A laser scanner turns each of its two mirrors directly with a motor, and this piece joins mirror to shaft. From the motor's front face, the 8 mm shaft projects 14 mm and has a flat 3.5 mm from its axis; a 10.5 mm shoulder ends 2 mm from that face. The mirror's tang is 16 mm wide and 3 mm thick and lies between 17 and 22 mm from the face, and the reflecting surface must lie on the shaft's axis. Peak torque is 0.28 N m, reversing constantly, so the piece should add as little inertia as possible. The mirror is brittle and must not be squeezed. We need 120 a year, and a mirror with its holder must come off the shaft for replacement.

Low inertia points to a small aluminium cylinder: 16 mm across, as wide as the tang, and 20 long. It weighs about 8 g, so its inertia is ½ x 0.0078 x (8² + 4²) = 0.31 kg mm²; steel would nearly triple that.

It is turned and reamed 8 mm right through, with a 0.4 mm lead-in for the shaft. A slot 5 mm deep is then milled across the far end. It is 3.1 wide, which leaves 0.05 for adhesive on each side of the glass, and it lies off centre so that the mirror's face falls on the axis. Bonding avoids any clamping force on the mirror. The bore leaves about 4 x 5 mm of slot wall on each side, so peak torque presses the bond with 0.28/0.012 = 23 N over 20 mm², about 1.2 MPa.

Two M3 set screws, 5.5 mm apart, bear on the shaft's flat. They lock the rotation and let the mirror come off with its holder.

The part in CadQuery (millimetres):

```python
"""Mirror holder. The slot puts the mirror's face on the axis.

z = 0 is the end that meets the shaft's shoulder, 2 mm from the motor's front face; z points toward the motor.
"""

import cadquery as cq

LEAD_IN = 0.4
MIRROR_T = 3
SHAFT_D = 8
HOLDER_D = 16
HOLDER_L = 20
TANG = 5
HOLDER_SCREWS = (3.5, 9)
SCREW_D = 3
BOND = 0.05

slot = (
    cq.Workplane("XY", origin=(-MIRROR_T / 2, 0, -HOLDER_L))
    .box(MIRROR_T + 2 * BOND, HOLDER_D, TANG, centered=(True, True, False))
)

holder_holes = (
    cq.Workplane("YZ", origin=(HOLDER_D / 2, 0, 0))
    .pushPoints([(0, -z) for z in HOLDER_SCREWS])
    .circle(SCREW_D / 2)
    .extrude(-(HOLDER_D / 2 - 3))
)

holder = (
    cq.Workplane("XY")
    .circle(HOLDER_D / 2)
    .extrude(-HOLDER_L)
    .faces(">Z")
    .workplane()
    .cskHole(SHAFT_D, SHAFT_D + 2 * LEAD_IN, 90)
    .cut(slot)
    .cut(holder_holes)
)

result = holder
```
